Two of these discs turn a joint reducer's fast cranks into slow output. Measure everything from the reducer's main axis.

The disc orbits by 1.25 mm inside forty fixed pins, 5.998 mm thick, on a 140 mm circle, and must fall back one pin pitch for every turn of the cranks, measured in the output. Three cranks at radius 36, 120° apart, drive it through 5 mm rollers on 26 mm eccentrics; the rollers run straight in the disc. Between the cranks pass three posts: a 114 mm circle less 49 mm slots along the crank lines, with 6 mm corners. A 22 mm pinion passes through the middle.

Both discs share 18.3 mm of width and run half a turn apart. I'd like one drawing for both. Each takes 625 N m at the peak, in grease, and may add about half an arcminute of backlash. We can't form-grind. That makes 8,000 a year.

Rolling contact on pins and rollers needs hard steel throughout, so the disc is 100Cr6 at 60 HRC. Lobes, bores and windows are milled in one set-up on a forged blank. After hardening, bores and lobes are ground in one holding, so they stay true to each other.

There are 39 lobes, one fewer than the pins. They have 0.002 mm of play on the driving flanks and 0.005 at the tips. A 5 mm wheel, stroking along the disc's axis, follows the flanks and runs out into a 5 mm round relief at each root. A flat wheel won't do: the flanks are slightly hollow beside the relief, and it would take about 0.01 mm too much there. The lobes stand a quarter pitch, 2.31°, off the bores, so the same disc turned over serves half a turn away.

At 9 mm thick, two discs leave three gaps of 0.1 mm. The windows are 1.75 mm larger than the posts all round, 0.5 more than the orbit. The 26 mm centre hole keeps 0.75 mm from the pinion. The 36 mm bores leave webs of 4.75 mm to the windows.

The part in FreeCAD (millimetres):

```python
"""Cycloid disc. The origin is its own centre, at half its thickness, which orbits 1.25 mm off the reducer's main axis; a crank bore lies on +X."""

import FreeCAD as App
import Part
from FreeCAD import Vector
from math import atan2, cos, degrees, hypot, pi, radians, sin, sqrt

edge = 0.5  # broken edges and lead-ins
pins = 40
pin_circle = 140
pin_groove_d = 6  # the grooves in the housing that hold the pins
pin_d = pin_groove_d - 0.002  # sorted in steps of 0.001, and picked for each ring and its discs; free to turn in its groove
throw = 1.25
disc_t = 9
disc_hole_d = 26
flank_play, tip_play = 0.002, 0.005  # to the pins: on the driving flanks, and at the tips
lobe_edge = 0.3  # lead-in for the pins
root_relief_d, root_relief = 5, 0.5  # the ground flanks run out into it; it also holds grease
window_play = 0.5
lobes = pins - 1
lobe_phase = 90 / lobes  # a quarter pitch off the bores, so that one disc, turned over, serves as the other
shortening = throw * pins / (pin_circle / 2)
ring_shrink = (tip_play - flank_play) / (1 - sqrt(1 - shortening**2))  # the lobes suit a smaller ring of thinner pins, which gives both plays
pin_shrink = ring_shrink - tip_play
root_relief_r = pin_circle / 2 - throw - pin_d / 2 - tip_play - root_relief + root_relief_d / 2
roller_d = 5
cranks = 3
crank_r = 36
post_d, post_gap, post_corner_r = 114, 49, 6
eccentric_d = 26
disc_bore_d = eccentric_d + 2 * roller_d


def polar(r, angle):
    return r * cos(radians(angle)), r * sin(radians(angle))


crank_angles = [k * 360 / cranks for k in range(cranks)]
crank_spots = [polar(crank_r, a) for a in crank_angles]


def lobe_point(lobe, under=0):
    """A point of the disc's outline, or that far under it: a shortened epicycloid, less the pin's radius. Whole numbers are roots."""
    t, r = 2 * pi * lobe / lobes, pin_circle / 2 - ring_shrink
    x, y = r * cos(t) - throw * cos(pins * t), r * sin(t) - throw * sin(pins * t)
    nx, ny = r * cos(t) - pins * throw * cos(pins * t), r * sin(t) - pins * throw * sin(pins * t)
    back = (pin_d / 2 - pin_shrink + under) / hypot(nx, ny)
    x, y = x - back * nx, y - back * ny
    return polar(hypot(x, y), degrees(atan2(y, x)) + lobe_phase)


def lobed_outline(z, under=0):
    """The lobes, each from tip to tip. Their points lie closer at the root, where the outline runs fastest."""
    steps = 20
    along = [u * (0.25 + 0.75 * abs(u)) / 2 for u in (i / steps for i in range(-steps, steps + 1))]
    outline = []
    for k in range(lobes):
        curve = Part.BSplineCurve()
        curve.interpolate([Vector(*lobe_point(k + t, under), z) for t in along])
        outline.append(curve.toShape())
    return Part.Wire(outline)


def post_solids(grow=0):
    """The three posts: what three slots along the cranks leave of a circle. Grown, they are the windows of a disc."""
    gap = post_gap - 2 * grow
    slot = Part.makeBox(post_d, gap, disc_t, Vector(0, -gap / 2, -disc_t / 2))
    slots = [slot.rotated(Vector(0, 0, 0), Vector(0, 0, 1), a) for a in crank_angles]
    posts = Part.makeCylinder(post_d / 2 + grow, disc_t, Vector(0, 0, -disc_t / 2)).cut(slots)
    return [
        post.makeFillet(post_corner_r + grow, [e for e in post.Edges if e.BoundBox.ZLength > disc_t / 2])
        for post in posts.Solids
    ]


face = disc_t / 2
sections = ((-face, lobe_edge), (lobe_edge - face, 0), (face - lobe_edge, 0), (face, lobe_edge))
disc = Part.makeLoft([lobed_outline(z, under) for z, under in sections], True, True)

relief = Part.makeCylinder(root_relief_d / 2, disc_t, Vector(root_relief_r, 0, -face))
disc = disc.cut([
    relief.rotated(Vector(0, 0, 0), Vector(0, 0, 1), lobe_phase + k * 360 / lobes)
    for k in range(lobes)
])

window_grow = throw + window_play
openings = post_solids(window_grow)
openings.append(Part.makeCylinder(disc_hole_d / 2, disc_t, Vector(0, 0, -face)))
for x, y in crank_spots:
    openings.append(Part.makeCylinder(disc_bore_d / 2, disc_t, Vector(x, y, -face)))
disc = disc.cut(openings).Solids[0]

rims = [
    e for e in disc.Edges
    if abs(abs(e.CenterOfMass.z) - face) < 1e-4
    and hypot(e.CenterOfMass.x, e.CenterOfMass.y) < post_d / 2 + window_grow
]
disc = disc.makeChamfer(edge, rims)  # lead-ins for rollers, posts and pinion

result = disc
Part.show(result)
```
